Behind the clear wall of a desk-sized instrument, a metal corner bracket shows, and this part masks it from outside. Take the wall's lower right corner as datum, with distances to the left and upward. The bracket's face covers 4 to 36 mm left and 10 to 35 mm up, and at least two thirds of it should be hidden. An M4 screw with a 9 mm washer clamps the wall to the bracket at 16 mm left and 21 mm up, and its washer must bear on the wall itself. The part may not overhang the wall's edges, and carries no load in a dry room. Five a year are wanted.

With no load to carry, this can be thin card: 0.5 mm kraft, glued to the wall. It is laser-cut, which needs no die.

The outline has eight straight sides and spans 34 mm from the wall's right edge and 1 to 37 mm in height. It leaves about 117 mm² of the bracket's 800 mm² showing at the left. The screw's hole takes another 79 mm², so the card itself hides about three quarters.

The hole is 10 mm, 1 mm larger than the washer. Card under the washer would creep and let the screw loosen, so the washer passes through and sits on the wall. The lower edge stops 1 mm above the wall's edge, which keeps the card off the floor.

The model, in CadQuery:

```python
"""Floor patch, seen from outside. x runs to the right from the wall's middle, so the brief's corner is at x = 150; y runs up from the wall's lower edge."""

import cadquery as cq

WASHER_D = 9
BASE_Z = 10  # the floor brackets' lower edge
PATCH_T = 0.5
PATCH_HOLE = WASHER_D + 1  # the washer bears on the wall, not on the card
FLOOR_PATCH = [(132, 1), (150, 1), (150, 37), (123, 37), (119, 29), (116, 18), (119, 12), (127, 10)]
BRACKET_HOLE = 11
BRACKET_X, STAGGER = 130, 4
FRONT_HOLE = (BRACKET_X + STAGGER, BASE_Z + BRACKET_HOLE)

patch = (
    cq.Workplane("XY")
    .polyline(FLOOR_PATCH)
    .close()
    .moveTo(*FRONT_HOLE)
    .circle(PATCH_HOLE / 2)
    .extrude(PATCH_T)
)

result = patch
```
